- Shaft of a 200 W servo motor, 5000 rpm at most, 1.91 N m peak.
- Datum: motor's mounting face; forward is plus.
- Output: 14 h6 up to +30, key 5 x 5 x 16, M5 thread in the end.
- Load: 245 N radial at +25, 68 N thrust either way.
- Front bearing 6202 (bore 15) from 0 to -11, fixed both ways; inner ring's land 21 mm.
- Retaining collar: bore 14.98, from 0 to +2.1, pressed on from the front.
- Two rotor cores: bore 16, from -18.5 to -35.5, pressed on from the rear.
- Rear bearing 6200 (bore 10) from -39.5 to -48.5; land 16 mm.
- Encoder hub: 6 mm bore, 6.6 deep, seats on a face at -49 and is clamped by an M3 screw that reaches to -49.6.
- The output end is exposed to oil mist.
- 10,000 a year.

Parts go on from both ends, so the diameters fall away from one 19 mm collar between -11 and -18.5. Its front face stops the 6202 and its rear face stops the cores. Behind it come 16.025 mm for the cores, a 14 mm shoulder for the 6200, 10 mm for that bearing and a 6 mm stub for the hub.

The highest bending is at the front bearing's middle: 245 x 30.5 / 331 = 23 MPa. C45 bar carries that easily. It is turned at both ends, then the seats are ground between centres. The sinks for these are 60° cones, 6.4 mm wide and 1.2 deep in front, 3.7 mm wide and 0.6 deep in the stub. In 90° sinks a 60° centre would bear only on the thread's edge, and the seats would not run true. Reliefs 1.5 wide and 0.25 deep let the wheel run out at the shoulders.

The keyway is 3 mm deep and open at the front, from +13.5. The M5 thread is 8 mm deep. The stub ends at -55.2, 0.4 mm short of the hub's floor, so the hub seats on the shoulder. Its M3 thread is 7.5 mm deep.

CAD program (CadQuery, mm):

```python
"""Shaft."""

import math
import cadquery as cq

LEAD_IN = 0.4
SLIP = 0.03
M3 = 3
M5 = 5
DISH_FLOOR = 2.5
FRONT_BORE = 15
FRONT_WIDTH = 11
REAR_BORE = 10
REAR_BEARING_FRONT = -39.5
SHEET, SHEETS = 0.5, 34
STACK = SHEET * SHEETS
STACK_FRONT = -18.5
STACK_BACK = STACK_FRONT - STACK
SHAFT_D, SHAFT_END = 14 - 0.005, 30
KEY_SIDE = 5
KEY_LENGTH = 16
KEYWAY_WIDTH, KEYWAY_DEPTH, KEYWAY_START = KEY_SIDE - 0.025, 3, 13.5  # P9
END_THREAD, END_DRILL, END_SINK = 8, 12.5, 6.4
JOURNAL_OVER = 0.005  # k5
SHOULDER_D, CORE_BORE, CORE_PRESS, REAR_SHOULDER_D = 19, 16, 0.025, 14
STUB_D, STUB_START, STUB_END = 6, -49, -55.2
STUB_THREAD, STUB_DRILL, STUB_SINK = 7.5, 10, 3.7
UNDERCUT_WIDTH, UNDERCUT_DEPTH = 1.5, 0.25


def revolved(*points):
    """The solid of a section revolved about z, from (radius, z) corners."""
    return cq.Workplane("XZ").polyline(points).close().revolve(360, (0, 0), (0, 1))


def blind_thread(diameter, pitch, thread, drilled, sink):
    """The solid of a blind tapped hole that runs from z = 0 toward -z and ends in the drill's point."""
    core = (diameter - pitch) / 2
    # a sink is a 60 degree cone, to run on a centre
    mouth = [(sink / 2, 0), (diameter / 2, (diameter - sink) / 2 / math.tan(math.radians(30)))]
    return revolved((0, 0), *mouth, (diameter / 2, -thread), (core, -thread), (core, -drilled), (0, -drilled - core / math.tan(math.radians(70))))


def shaft_steps():
    """Diameter and rear end of each step, from the output end back."""
    return [(SHAFT_D, DISH_FLOOR), (FRONT_BORE + JOURNAL_OVER, -FRONT_WIDTH), (SHOULDER_D, STACK_FRONT), (CORE_BORE + CORE_PRESS, STACK_BACK - 0.5),
            (REAR_SHOULDER_D, REAR_BEARING_FRONT), (REAR_BORE + JOURNAL_OVER, STUB_START), (STUB_D - SLIP / 2, STUB_END)]


def shaft_undercuts():
    """Diameter of the seat, and the two sides of the grinding relief at its shoulder."""
    steps = shaft_steps()
    return [(steps[1][0], -FRONT_WIDTH + UNDERCUT_WIDTH, -FRONT_WIDTH), *[(steps[k][0], steps[k - 1][1], steps[k - 1][1] - UNDERCUT_WIDTH) for k in (3, 5, 6)]]


def shaft_outline():
    """(radius, z) along the outside, with a lead-in on the open end of each step."""
    steps, points, start = shaft_steps(), [], SHAFT_END
    for k, (d, end) in enumerate(steps):
        edge = 2 * LEAD_IN if k == 0 else LEAD_IN
        points += [(d / 2 - edge, start), (d / 2, start - edge)] if k <= 2 else [(d / 2, start)]
        points += [(d / 2, end + edge), (d / 2 - edge, end)] if k >= 2 else [(d / 2, end)]
        start = end
    return points


def make_shaft():
    shaft = revolved((0, SHAFT_END), *shaft_outline(), (0, STUB_END))
    for d, front, back in shaft_undercuts():
        relief = (
            cq.Workplane("XY", origin=(0, 0, back))
            .circle((d + 0.01) / 2)
            .circle(d / 2 - UNDERCUT_DEPTH)
            .extrude(front - back)
        )
        shaft = shaft.cut(relief)
    keyway = (
        cq.Workplane("ZX", origin=(0, SHAFT_D / 2, KEYWAY_START + KEY_LENGTH))
        .slot2D(2 * KEY_LENGTH, KEYWAY_WIDTH)
        .extrude(-KEYWAY_DEPTH)
    )
    end_hole = blind_thread(M5, 0.8, END_THREAD, END_DRILL, END_SINK).translate((0, 0, SHAFT_END))
    stub_hole = (
        blind_thread(M3, 0.5, STUB_THREAD, STUB_DRILL, STUB_SINK)
        .rotate((0, 0, 0), (1, 0, 0), 180)
        .translate((0, 0, STUB_END))
    )
    return shaft.cut(keyway).cut(end_hole).cut(stub_hole)


result = make_shaft()
```
